Design the floor of a bench vortex mixer that circles a tube rack at 2,500 rpm. It carries everything and steadies it by its mass. Origin: spindle axis, top face; x across, y rearward; mm.

- Feet, M6 bolts reaching 9 in: (±163,67), (±163,−77)
- Housing, M4 from below: (±177,84), (±177,−94)
- Spindle housing, M5 from below: (±17.3,±17.3)
- Pedestals at (±140.5,±66): three M3 from below on a 28 circle, one towards x=0
- Motor spacers, M5 from above: (±27.5,−39), (±27.5,−85)
- Posts, 21.8 across, M8 from below: (±167.5,0); 3 dowel at (−160,0)
- M3 pillars under electronics guards centred at x=±79.5: (−114.5/−44.5,−25/45), (59.5/99.5,±56)
- Earth screw, M4: (24,72)

Unbalance reaches 370 N. A 50 ml spill must run out; the guards need air from below. Stay within x ±191, y −111 to 95, and 6 kg. 1,000 a year.

Mass is useful here, so the plate is S235 steel, 370 x 192 x 10 mm. Its 602 cm³ weigh about 4.7 kg; aluminium would weigh 1.6 kg and let the instrument shake more. The 10 mm also holds the 9 mm of foot bolt without a nut.

The outline and openings are laser-cut. Threads, post seats and the dowel hole are machined afterwards, because they need truer holes than the laser leaves. Powder coat protects the steel from spills. The threads, post seats, dowel hole and a 10 mm circle round the earth screw on the top face are masked before coating: the coat would insulate the earth contact, and at some 0.08 mm thick it would take up most of the posts' play. The masked steel stays bare, so the walls of the post seats and the tightened earth joint get a film of grease against rust.

Each post stands in a seat 22 mm across and 3 mm deep. The 9 mm bolt hole alone would let it shift 0.5 mm each way; the seat allows 0.1 mm. Under the seat, 7 mm of steel remains for the M8 bolt to pull on.

Two openings of 56 x 90 mm under the guards let liquid out and air in. Three 7 mm drains lie at y = 0, x = −140, 0 and 140; the middle one empties the spindle housing's bore.

The part in CadQuery (millimetres):

```python
"""Base plate. z = 0 is its underside; the top face, the brief's datum, is at z = 10."""

from math import copysign, cos, radians, sin
import cadquery as cq

FOOT_BOLT = (6, 12)
BASE_L, BASE_W, BASE_T, BASE_R, BASE_Y = 370, 192, 10, 3, -5
FEET = [(x, BASE_Y + y) for x in (-163, 163) for y in (-72, 72)]
CASE_SCREWS = [(x, BASE_Y + y) for x in (-177, 177) for y in (-89, 89)]
BASE_EARTH = (24, 72)
DRAIN_D, DRAINS, SCUPPER = 7, [(x, 0) for x in (-140, 0, 140)], (56, 90, 10)  # spills run out, and air comes in under each guard
CLEAR = {3: 3.4, 4: 4.5, 5: 5.5, 6: 6.6, 8: 9}  # clearance holes, ISO 273
POST_M, DRIVE_M, SMALL_M, MINI_M = 8, 5, 4, 3  # thread sizes
GUARD_X = 79.5
GUARD_SCREWS = [(x, y) for x in (-20, 20) for y in (-56, 56)]
DRIVE_AT = (-GUARD_X, 10)
DRIVE_SCREWS = [(x, y) for x in (-35, 35) for y in (-35, 35)]
MOTOR_Y, SPACERS = -62, [(x, y) for x in (-27.5, 27.5) for y in (-23, 23)]
HOUSING_PCD = 49
LEGS = [(x, y) for x in (-140.5, 140.5) for y in (-66, 66)]
PEDESTAL_PCD = 28
POST_X = 167.5
POST_BORE = 22
POSTS = [(-POST_X, 0), (POST_X, 0)]
POST_SEAT = 3
DOWEL_D = 3
DOWEL_AT = 7.5


def ring_of(diameter, count, start=0):
    """Evenly spaced places on a pitch circle."""
    angles = [radians(start + 360 * i / count) for i in range(count)]
    return [(diameter / 2 * cos(a), diameter / 2 * sin(a)) for a in angles]


def shifted(places, by):
    return [(x + by[0], y + by[1]) for x, y in places]


HOUSING_SCREWS, PEDESTAL_SCREWS = ring_of(HOUSING_PCD, 4, 45), ring_of(PEDESTAL_PCD, 3, 60)
PEDESTAL_HOLES = [(x + copysign(1, x) * u, y + v) for x, y in LEGS for u, v in PEDESTAL_SCREWS]
LEFT_PILLARS, RIGHT_PILLARS = shifted(DRIVE_SCREWS, DRIVE_AT), shifted(GUARD_SCREWS, (GUARD_X, 0))
MOTOR_POSTS, DOWEL = shifted(SPACERS, (0, MOTOR_Y)), (DOWEL_AT - POST_X, 0)
BASE_THREADS = {MINI_M: LEFT_PILLARS + RIGHT_PILLARS, SMALL_M: [BASE_EARTH], DRIVE_M: MOTOR_POSTS, FOOT_BOLT[0]: FEET}
BASE_HOLES = {CLEAR[MINI_M]: PEDESTAL_HOLES, CLEAR[SMALL_M]: CASE_SCREWS, CLEAR[DRIVE_M]: HOUSING_SCREWS, CLEAR[POST_M]: POSTS, DRAIN_D: DRAINS}

scupper_l, scupper_w, scupper_r = SCUPPER
scuppers = (
    cq.Workplane("XY")
    .pushPoints([(-GUARD_X, 0), (GUARD_X, 0)])
    .rect(scupper_l, scupper_w)
    .extrude(BASE_T)
    .edges("|Z")
    .fillet(scupper_r)
)

base = (
    cq.Workplane("XY", origin=(0, BASE_Y, 0))
    .rect(BASE_L, BASE_W)
    .extrude(BASE_T)
    .edges("|Z")
    .fillet(BASE_R)
    .cut(scuppers)
)
# masked before powder coating: BASE_THREADS, the dowel hole, the post seats, and a 10 mm circle round BASE_EARTH on the top face
for d, places in (*BASE_THREADS.items(), *BASE_HOLES.items(), (DOWEL_D, [DOWEL])):
    base = base.faces(">Z").workplane(origin=(0, 0, BASE_T)).pushPoints(places).hole(d)
base = base.faces(">Z").workplane(origin=(0, 0, BASE_T)).pushPoints(POSTS).hole(POST_BORE, POST_SEAT)

result = base
```
